- Foot bearing for an electric push rod that tips a boat's launching ramp. The rod pushes and pulls with up to 2,500 N.
- Datum: the pin's axis, which lies across the boat. A flat steel plate is 39 mm below it.
- The plate has four holes for M8, 72 mm apart lengthwise and 36 mm across, centred under the pin.
- The rod's end is a round bar of 30 mm with a cross hole for a 12 mm pin. It reaches 15 mm past the pin's axis.
- In use the rod leans aft by 2° to 22°.
- Salt spray, no regular greasing.
- Ten are needed each year.

The pin must be held on both sides and 39 mm up, so this is a fork on a foot. Ten a year justify neither a casting nor a welding jig; I mill it from sawn aluminium bar and paint it.

The gap is 31 mm for the 30 mm rod end. Two ears of 14.5 mm make the fork 60 mm wide. At 2,500 N the pin presses on them with 2,500/(2 × 14.5 × 12) = 7 MPa. Both ears are reamed in line for the 12 mm pin.

The base is 10 mm thick, so its top lies 29 mm below the pin. The corner of the rod's end swings on a radius of 21 mm and clears it by 8 mm. The ears are 50 mm long, rounded at 25 mm. The foot runs out to 90 mm, where the M8 heads have room beside the ears.

CAD program (CadQuery, mm):

```python
"""Rod clevis, drawn on its side: y points up, and z runs along the pin's axis from the outer face of one ear."""

import cadquery as cq

TUBE = 40
HALF = TUBE / 2
CHANNEL_W = 100
CLEAR = {3: 3.4, 4: 4.5, 5: 5.5, 6: 6.6, 8: 9, 10: 11}
LEAD_IN = 0.5
TIE_T = 5
CAR_Z = TIE_T + CHANNEL_W / 2
CAR_TOP = CAR_Z + HALF
PLATE_T = 6
ROD_FOOT = (350, 120)
PIN_D = 12
FORK_W, FORK_GAP = 60, 31
CLEVIS_L, CLEVIS_BASE, CLEVIS_R, CLEVIS_SCREWS = 90, 10, 25, (72, 36)

CLEVIS_DROP = ROD_FOOT[1] - CAR_TOP - PLATE_T
CLEVIS_DECK = CLEVIS_BASE - CLEVIS_DROP


def outline_clevis_ear():
    return (
        cq.Workplane("XY")
        .moveTo(-CLEVIS_R, CLEVIS_DECK)
        .lineTo(CLEVIS_R, CLEVIS_DECK)
        .lineTo(CLEVIS_R, 0)
        .threePointArc((0, CLEVIS_R), (-CLEVIS_R, 0))
        .close()
    )


gap = cq.Workplane("XY", origin=(0, CLEVIS_DECK, FORK_W / 2)).box(
    CLEVIS_L, CLEVIS_R - CLEVIS_DECK, FORK_GAP, centered=(True, False, True)
)
base = cq.Workplane("XY", origin=(0, -CLEVIS_DROP, 0)).box(
    CLEVIS_L, CLEVIS_BASE, FORK_W, centered=(True, False, False)
)

clevis = outline_clevis_ear().extrude(FORK_W).cut(gap).union(base)

# screw holes, up through the base
clevis = (
    clevis.copyWorkplane(cq.Workplane("XZ", origin=(0, -CLEVIS_DROP, FORK_W / 2)))
    .rarray(*CLEVIS_SCREWS, 2, 2)
    .hole(CLEAR[8], CLEVIS_BASE + 1)
)

# pin bore through both ears, with a lead-in at the top
clevis = (
    clevis.copyWorkplane(cq.Workplane("XY", origin=(0, 0, FORK_W)))
    .pushPoints([(0, 0)])
    .cskHole(PIN_D, PIN_D + 2 * LEAD_IN, 90)
)

result = clevis
```
